Background: a 4 m steel tube carries two linear guides and a gear rack for travelling robot arms. The tube is straight only to 3 mm. A row of seats, one every 540 mm, gives guides and rack a true footing.

- Heights count from the tube's middle line. Two 20 mm wide guides have their lower edges at -29 and +17 mm; the rack's lower edge is at +51 mm.
- Guides and rack need one common plane, and an edge to be pushed against.
- The guides' M5 screws run at -19 and +27 mm, every 60 mm, through to threads in the tube. Those threads may be 0.3 mm out of place.
- The rack is held by M4 screws at +57 mm, every 180 mm.
- Poured resin fills the gap to the tube, after the row is aligned on a straight master. The tube is 100 mm square with 6 mm corners, so its flat back and the resin end at +44 mm, below the rack.
- At either end of the row, a 6 x 3 mm magnet sits at height 0, 60 mm outward from the seat's middle.
- A guide block pulls with up to 1.7 kN.
- 350 a year.

What matters is that three footings lie true to one another, so all are milled in one set-up. The seat is 6061 flat bar, 539.5 mm long, which leaves 0.5 mm between neighbours.

The lands are 7 mm thick. Below each runs a ledge 7 mm wide and 3 mm high, against which guide or rack is pushed. The back needs no accuracy, because resin takes up its form and the tube's bow.

The guides' screws pass 6.6 mm holes. That is 0.8 mm of play to each side, so the master sets the seat's place and the tube's threads do not. The screws clamp guide, seat and resin to the tube, so the block's pull goes into steel. The rack stands above the tube, where the seat's top 20 mm overhang the resin. Its load is lighter, and its three M4 threads are in the seat itself, as there is no tube behind them.

Each seat has two magnet pockets, at 60 mm to either side, so that one piece serves both ends of the row.

The model, in CadQuery:

```python
"""Guide seat. Lies on its resin bed at z = 0, with y up from the tube's middle line."""

import cadquery as cq

GUIDE_LENGTH = 3780
GUIDE_WIDTH = 20
GUIDE_PITCH = 60
GUIDE_LEVELS = (-19, 27)
GUIDE_HOLES = [GUIDE_PITCH * k for k in range(-31, 32)]
SEAT_HOLE = 6.6
SEAT_COUNT = 7
SEAT_SPAN = (-36, 64)
SEAT_THICK = 7
SEAT_LEDGE = (7, 3)
SEAT_LENGTH = GUIDE_LENGTH / SEAT_COUNT
RACK_FOOT = 51
RACK_PITCH = 180
RACK_SCREW = 6
MAGNET_D = 6
MAGNET_THICK = 3
MAGNET_X = 60


def block(x, y, z):
    return (
        cq.Workplane("XY")
        .box(x[1] - x[0], y[1] - y[0], z[1] - z[0], centered=False)
        .translate((x[0], y[0], z[0]))
    )


def guide_holes(reach=GUIDE_LENGTH):
    return [(x, z) for x in GUIDE_HOLES if abs(x) < reach / 2 for z in GUIDE_LEVELS]


def seat_lands():
    """From and to, upward: the faces for the two guides and the rack, each above its ledge."""
    feet = [level - GUIDE_WIDTH / 2 for level in GUIDE_LEVELS] + [RACK_FOOT]
    return list(zip(feet, [foot - SEAT_LEDGE[0] for foot in feet[1:]] + [SEAT_SPAN[1] + 12]))


def rack_holes(reach=GUIDE_LENGTH):
    count = int(reach / 2 // RACK_PITCH)
    return [(RACK_PITCH * k, RACK_FOOT + RACK_SCREW) for k in range(-count, count + 1)]


half = SEAT_LENGTH / 2 - 0.25
part = block((-half, half), SEAT_SPAN, (0, SEAT_THICK + SEAT_LEDGE[1]))
for land in seat_lands():
    part = part.cut(block((-900, 900), land, (SEAT_THICK, 900)))

result = (
    part.copyWorkplane(cq.Workplane("XY", origin=(0, 0, SEAT_THICK)))
    .pushPoints(guide_holes(SEAT_LENGTH))
    .hole(SEAT_HOLE)
    .pushPoints(rack_holes(SEAT_LENGTH))
    .hole(4)
    .pushPoints([(-MAGNET_X, 0), (MAGNET_X, 0)])
    .hole(MAGNET_D + 0.1, MAGNET_THICK)
)
```
